- Keeps two AA cells, lying end to end, pressed together and against the far contact, and carries their current.
- Space between the plate behind the coil and the far contact: 106.0 mm. Two cells take 98.4 to 101.0 mm of it, depending on make.
- The plate has a round collar, 5.0 mm outside and 0.8 mm high, on the cells' axis; the coil is soldered there.
- The cell's end is flat metal. Cells are put in sideways by hand, against the spring.
- Push wanted: at least 3 N with the shortest cells so that a jolt doesn't break contact, and below 8 N with the longest so that children can load them.
- Current 0.5 A, at times 1.6 A.
- Two are used in each product, 200,000 a year.

The cells leave between 5.0 and 7.6 mm, and the push has to stay within 3 to 8 N over that range. That calls for a soft, long spring: 12 mm free, so it is always compressed by 4.4 to 7.0 mm.

Spring steel wire of 0.5 mm, at 5.6 mm mean diameter with four open turns, gives 79,300 x 0.0625 / (8 x 176 x 4) = 0.88 N/mm. The push is then 3.9 N on the shortest cells and 6.2 N on the longest. Fully closed it is about 3.6 mm long, so it never goes solid.

One closed turn at each end gives a flat seat on the plate and a flat ring on the cell. The 5.1 mm bore fits over the collar. Nickel plating lets it take solder and keeps the contact clean. Steel wire this thin has about 0.1 ohm, which costs 0.05 V in normal running.

The part in build123d (millimetres):

```python
"""Contact coil."""

from math import cos, radians, sin
from build123d import *

COIL_WIRE, COIL_R = 0.5, 2.8
COIL_TURNS = [(1, 0.55), (4, 2.6), (1, 0.55)]  # turns, pitch


def polar(r, angle, about=(0, 0)):
    return about[0] + r * cos(radians(angle)), about[1] + r * sin(radians(angle))


with BuildPart() as coil:
    z = COIL_WIRE / 2
    with BuildLine() as path:
        points = []
        for turns, pitch in COIL_TURNS:
            points += [(*polar(COIL_R, 30 * k), z + pitch * k / 12) for k in range(12 * turns)]
            z += turns * pitch
        Spline(*points, (COIL_R, 0, z))
    with BuildSketch(Plane(path.line @ 0, z_dir=path.line % 0)):
        Circle(COIL_WIRE / 2)
    sweep(path=path.line, is_frenet=True)

result = coil.part
```
